- Joins one end of a push handle to the side of a robot's column.
- Datum: the column's side face, at the upright's centre line and the height of the handle's tube.
- The tube is 20 mm across and runs level, front to rear, its axis 18 mm out from the face. Two M5 screws pass through it toward the column, 33 mm ahead of the datum and 33 mm behind; their tips stop 1 mm short of the face.
- Behind the face, a 1.5 mm sheet, stands an upright with two vertical slots, 10 mm ahead and 10 mm behind. M5 nuts slide in them to any height.
- Load on each: 150 N down, 98 mm behind the datum, and 40 N along the tube.
- Wiped daily, gripped nearby: no sharp edges or loose play.
- 100 a year.

The load twists the joint by 150 x 98 = 14.7 N m. Four M5 screws in the two slots, in rows 23 mm apart, take it with at most about 270 N each. Two screws on one level would have only the slots' 20 mm to resist it.

The lower row lies right under the tube, which keeps the block to 84 x 42 mm. It works because the heads are sunk: they seat 4.5 mm above the face and rise to 7.25, and the tube begins at 8. The block sits 10 mm above the tube's axis to reach the upper row.

It is 13 mm thick, so the tube beds 5 mm deep in a round groove that stops it rocking. The handle's screws get 7 mm of thread in the metal below.

I mill it from aluminium bar; a ball cutter sweeps the groove. Powder coat matches the column.

Rounding only the block's four corners would leave the rim of its outer face square, right beside the hand, and the brief allows no sharp edges. So that rim has a 1 mm round, and the mouths of the two upper screws' counterbores a 0.5 mm chamfer. The tube covers the lower two.

The part in CadQuery (millimetres):

```python
"""Handle saddle. Its back lies on the column's face at z = 0, and +y points up."""

import cadquery as cq

COLUMN_W = 242
PROFILE_W = 20
UPRIGHT_Y = -152
GROOVES_Y = (UPRIGHT_Y - PROFILE_W / 2, UPRIGHT_Y + PROFILE_W / 2)
HANDLE_W = 298
HANDLE_D = 20
HANDLE_SCREWS_Y = (UPRIGHT_Y - 33, UPRIGHT_Y + 33)
HANDLE_X = (HANDLE_W - HANDLE_D) / 2
SADDLE, SADDLE_R, SADDLE_RISE = (84, 42, 13), 2, 10  # its middle lies that far above the bar
SADDLE_SCREWS, SADDLE_SEAT, SADDLE_COUNTERBORE = [(y - UPRIGHT_Y, z) for y in GROOVES_Y for z in (0, 23)], 4.5, 10
SADDLE_EDGE_R, SADDLE_CHAMFER = 1, 0.5  # on the outer face's rim, and on the mouths of the upper counterbores
CLEAR = {3: 3.4, 4: 4.5, 5: 5.5, 6: 6.6, 8: 9, 10: 10.5}

bar = (
    cq.Workplane("YZ", origin=(0, 0, HANDLE_X - COLUMN_W / 2))
    .circle(HANDLE_D / 2)
    .extrude(SADDLE[0], both=True)
)

saddle = (
    cq.Workplane("XY", origin=(0, SADDLE_RISE, 0))
    .box(*SADDLE, centered=(True, True, False))
    .edges("|Z")
    .fillet(SADDLE_R)
    .faces(">Z")
    .edges()
    .fillet(SADDLE_EDGE_R)
    .faces(">Z")
    .workplane(origin=(0, 0, SADDLE[2]))
    .pushPoints([(y - UPRIGHT_Y, 0) for y in HANDLE_SCREWS_Y])
    .hole(5)
    .faces(">Z")
    .workplane(origin=(0, 0, SADDLE[2]))
    .pushPoints(SADDLE_SCREWS)
    .cboreHole(CLEAR[5], SADDLE_COUNTERBORE, SADDLE[2] - SADDLE_SEAT)
    .cut(bar)
    .faces(">Z")
    .edges(cq.selectors.RadiusNthSelector(-1))  # the rim's corner arcs are smaller
    .chamfer(SADDLE_CHAMFER)
)

result = saddle
```
